A 58 mm hose with a gripper's lines climbs the side of a robot's lower arm. It needs a holder near the shoulder, 600 a year.

Origin is the shoulder axis with the arm upright; x points forward, z up, in mm. The casting has three pads in one plane, each about 29 across with an M8 thread, at (42, 275), (42, 105) and (−52, 280). Between them the arm's wall lies at least 13 behind that plane.

The bought hose clamp must be centred at (−40, 215) with the hose running along z. Its foot has two M8 threads, 44 apart along x, and is screwed on from behind. The hose's axis is then 46 above the foot. Expect the hose to pull with up to 300 N as the arm swings. Painted surroundings, coolant splash.

All three pads share a plane and the clamp has a flat foot, so a flat plate does the job without a bend. I cut it by laser from 4.76 mm mild steel and paint it.

The shape joins the five holes and little else. A strip 36 mm wide covers the two front pads. A band 45 mm high runs back from it under the clamp, and a leg 44 mm wide rises to the third pad. All holes are 9 mm for M8. The clamp's screw heads sit behind the plate, where the arm's wall leaves room for them.

A 300 N pull along the hose acts 48 mm above the middle of the plate's thickness and makes 14.5 Nm. If the rear leg alone took all of it, its 44 × 4.76 mm section would see about 87 MPa. A 300 N pull straight off the arm is worse. The clamp's middle lies 65 mm below the third screw, which makes 19.5 Nm and about 117 MPa in the same section. The front strip shares either load, so the real stress is lower, and mild steel yields only at about 235 MPa.

The model, in CadQuery:

```python
"""Low clamp plate, drawn lying flat: x is the brief's x, y is the brief's z, and the face at z = 0 lies on the pads."""

import cadquery as cq

CLEAR = {3: 3.4, 4: 4.5, 5: 5.5, 6: 6.6, 8: 9, 10: 11, 12: 13.5, 16: 17.5}

PLATE = 4.76
CLAMP_PITCH = 44
LOW_CLAMP = (-40, 215)
LOW_CLAMP_SCREWS = ((42, 275), (42, 105), (-52, 280))


def pair(centre):
    return tuple((centre[0] + side * CLAMP_PITCH / 2, centre[1]) for side in (1, -1))


# corners (x, y, radius), anticlockwise
LOW_CLAMP_PLATE = ((-78, 195, 6), (24, 195, 8), (24, 87, 17), (60, 87, 17), (60, 293, 17), (24, 293, 17), (24, 240, 8), (-34, 240, 8), (-34, 298, 17), (-78, 298, 17))

piece = cq.Workplane("XY").polyline([(x, y) for x, y, _ in LOW_CLAMP_PLATE]).close().extrude(PLATE)

for x, y, radius in LOW_CLAMP_PLATE:
    piece = piece.edges(cq.selectors.NearestToPointSelector((x, y, PLATE / 2))).fillet(radius)

result = (
    piece.faces(">Z")
    .workplane(origin=(0, 0, 0))
    .pushPoints([*LOW_CLAMP_SCREWS, *pair(LOW_CLAMP)])
    .hole(CLEAR[8])
)
```
